This plug closes a solvent waste bottle and carries three tube ports and a filter port. Heights are from the bottle's rim, upward.

- **Rim:** bore 30 mm; seal at 38 mm diameter.
- **Collar:** turns round the plug and holds it against 30 N downward. Its ceiling is at 8.0, its top at 11.5; the opening is 36 mm at the ceiling and 35.2 at the top, the bore below 42.3. The plug enters from below. Clamp about 430 N.
- **Rubber ring:** 40 x 29 x 1.5 mm, springs the seal, must be kept from solvent.
- **Three hand screws:** 1/4-28 UNF, heads 9.5 mm across needing finger room; 28 degree noses with 3.6 or 4.2 mm tips, 9 to 10 mm deep. Tubes to 3.2 mm run straight through. Flat ferrules of 4.8 to 5.2 mm must also fit.
- **Filter:** GL14 stem, three turns, 17 mm flat face, air path over 5 mm.

Acetonitrile, methanol, 200 °C. 5,000 yearly.

PTFE stands the solvents and the heat. It cannot be injection moulded, so the plug is turned from rod and its tube ports are milled and tapped.

A 41.5 mm flange ends at 7.7 mm, 0.3 under the collar's ceiling. A 34.5 mm journal has 0.7 mm of play in the collar's opening. By 200 °C it outgrows the collar by about as much, so the collar may bind and must cool before it is turned. A 36 mm bead catches the collar's top by 0.4 mm a side.

The rubber sits in a 1.5 mm groove behind a lip 0.8 mm thick, which keeps solvent off it. The lip's 1 mm land takes 430 N at 3.6 MPa.

Ports start at 13.5 mm radius and lean out 15 degrees. Upright there, their 3.3 mm passages would run over the edge of the neck's bore. The conical top is square to them. Each has a flat floor for ferrules, 8.4 mm down, with a 30 degree seat sunk in it, so a nose touches at its tip first.

The filter port stands upright, 9 mm off centre, over a 6 mm vent.

The model, in build123d:

```python
"""Core. The ported plug. The land of its lip seals on the bottle's rim; the gasket behind the lip keeps it pressed there."""

from math import radians, tan
from build123d import *

COLLAR_H = 29.5
OPENING_D = 35.2  # at the top; it widens downward as a lead-in for the core's bead
CEILING_Z = 26
SEAL_Z = 18  # above the collar's foot
CORE_D, RIM_H, RIM_R, LEAN, CROWN_R = 35, 17.5, 0.4, 15, 10
BEAD_D, BEAD_LAND, BEAD_RAMP = 36, 0.8, 0.8
BEAD_Z = COLLAR_H - SEAL_Z
FLANGE_D, FLANGE_CHAMFER, END_PLAY = 41.5, 0.5, 0.3
JOURNAL_D = OPENING_D - 0.7
FLANGE_Z = CEILING_Z - END_PLAY - SEAL_Z
LIP_D, LIP_T = 40, 0.8  # the lip keeps solvent off the gasket
LAND_D, LAND_W, LAND_H = 38, 1, 0.5  # its narrow land seals on the rim of a GL45 neck, whose bore is 30
GASKET_D, GASKET_T, GASKET_Z = 29, 1.5, LAND_H + LIP_T  # 60 Shore A; it bulges into the groove's round root
APEX_H = RIM_H + CORE_D / 2 * tan(radians(LEAN))
GL14_D, GL14_CORE_D, GL14_PITCH = 14.2, 12.5, 2.5
GL14_TIP, GL14_ANGLE = 0.8, 60  # a flat tip cuts the round form
GL14_START = -144  # bearing of the thread's lower end
VENT_X, SPOT_D, SPOT_Z, VENT_CHAMFER = -9, 17, RIM_H - 0.1, 0.3
VENT_DEPTH, RELIEF_D, RELIEF_W, RUN_OUT, VENT_BORE = 13, 14.4, 3, 1.9, 6
UNF_D = 6.35
UNF_DRILL = 5.5
PORT_R, PORT_STEP = 13.5, 80
PORT_Z = APEX_H - PORT_R * tan(radians(LEAN))
TAP_DEPTH, PORT_DEPTH, PORT_BORE = 7, 8.4, 3.3  # 1/4-28 flat-bottom port
SEAT_D, SEAT_ANGLE = 4.4, 15  # the seat for cone noses is sunk in the flat floor
SEAT_L = (SEAT_D - PORT_BORE) / 2 / tan(radians(SEAT_ANGLE))
FITTINGS = {"Green": (PORT_STEP, -20), "Purple": (0, 20), "Yellow": (-PORT_STEP, 126)}


def slope(angle):
    return tan(radians(angle))


def port_plane(bearing):
    """At a capillary port's mouth, z out along its axis."""
    return Plane(Rot(0, 0, bearing) * Pos(PORT_R, 0, PORT_Z) * Rot(0, LEAN, 0))


def groove_turn(root_r, crest_r, pitch, tip, angle):
    """One turn of a right-hand thread's groove, rising from z = 0 on +x."""
    open_r = crest_r + (crest_r - root_r) * 0.05
    mouth = tip + 2 * abs(open_r - root_r) * slope(angle / 2)
    with BuildPart() as turn:
        with BuildSketch(Plane.XZ):
            Polygon((root_r, -tip / 2), (open_r, -mouth / 2), (open_r, mouth / 2), (root_r, tip / 2), align=None)
        with BuildLine():
            Helix(pitch, pitch, root_r)
        sweep(is_frenet=True)
    return turn.part


floor = SPOT_Z - VENT_DEPTH
groove = groove_turn(GL14_D / 2, GL14_CORE_D / 2, GL14_PITCH, GL14_TIP, GL14_ANGLE)
with BuildPart() as vent:
    with BuildSketch(Plane.XZ):
        Polygon((0, 0), (VENT_BORE / 2, 0), (VENT_BORE / 2, floor), (RELIEF_D / 2, floor),
                (RELIEF_D / 2, floor + RELIEF_W), (GL14_CORE_D / 2, floor + RELIEF_W),
                (GL14_CORE_D / 2, SPOT_Z - VENT_CHAMFER), (GL14_CORE_D / 2 + VENT_CHAMFER, SPOT_Z),
                (SPOT_D / 2, SPOT_Z), (SPOT_D / 2, APEX_H), (0, APEX_H), align=None)
    revolve(axis=Axis.Z)
with BuildPart() as port:
    with BuildSketch(Plane.XZ):
        Polygon((0, 1), (UNF_D / 2, 1), (UNF_D / 2, -TAP_DEPTH), (UNF_DRILL / 2, -TAP_DEPTH),
                (UNF_DRILL / 2, -PORT_DEPTH), (SEAT_D / 2, -PORT_DEPTH), (PORT_BORE / 2, -PORT_DEPTH - SEAT_L),
                (PORT_BORE / 2, -APEX_H), (0, -APEX_H), align=None)
    revolve(axis=Axis.Z)
with BuildPart() as core:
    with BuildSketch(Plane.XZ) as section:
        Polygon((0, LAND_H), (LAND_D - LIP_D / 2, LAND_H), ((LAND_D - LAND_W) / 2, 0), ((LAND_D + LAND_W) / 2, 0),
                (LIP_D / 2, LAND_H), (LIP_D / 2, GASKET_Z + GASKET_T),
                (FLANGE_D / 2, GASKET_Z + GASKET_T), (FLANGE_D / 2, FLANGE_Z - FLANGE_CHAMFER),
                (FLANGE_D / 2 - FLANGE_CHAMFER, FLANGE_Z), (JOURNAL_D / 2, FLANGE_Z), (JOURNAL_D / 2, BEAD_Z),
                (BEAD_D / 2, BEAD_Z), (BEAD_D / 2, BEAD_Z + BEAD_LAND), (CORE_D / 2, BEAD_Z + BEAD_LAND + BEAD_RAMP),
                (CORE_D / 2, RIM_H), (0, APEX_H), (-CORE_D / 2, RIM_H), align=None)
        fillet(section.vertices().sort_by(Axis.Y)[-1], CROWN_R)
        split(bisect_by=Plane.YZ)
        fillet(section.vertices().filter_by_position(Axis.Y, RIM_H, RIM_H), RIM_R)
        with Locations((FLANGE_D / 2, GASKET_Z + GASKET_T / 2)):
            SlotCenterToCenter(FLANGE_D - GASKET_D, GASKET_T, mode=Mode.SUBTRACT)
    revolve(axis=Axis.Z)
    with Locations((VENT_X, 0)):
        add(vent.part, mode=Mode.SUBTRACT)
    for turn in range(round(VENT_DEPTH / GL14_PITCH)):
        with Locations(Pos(VENT_X, 0, floor + RUN_OUT + turn * GL14_PITCH) * Rot(0, 0, GL14_START)):
            add(groove, mode=Mode.SUBTRACT)
    with Locations(*[port_plane(bearing) for bearing, _ in FITTINGS.values()]):
        add(port.part, mode=Mode.SUBTRACT)

result = core.part
```
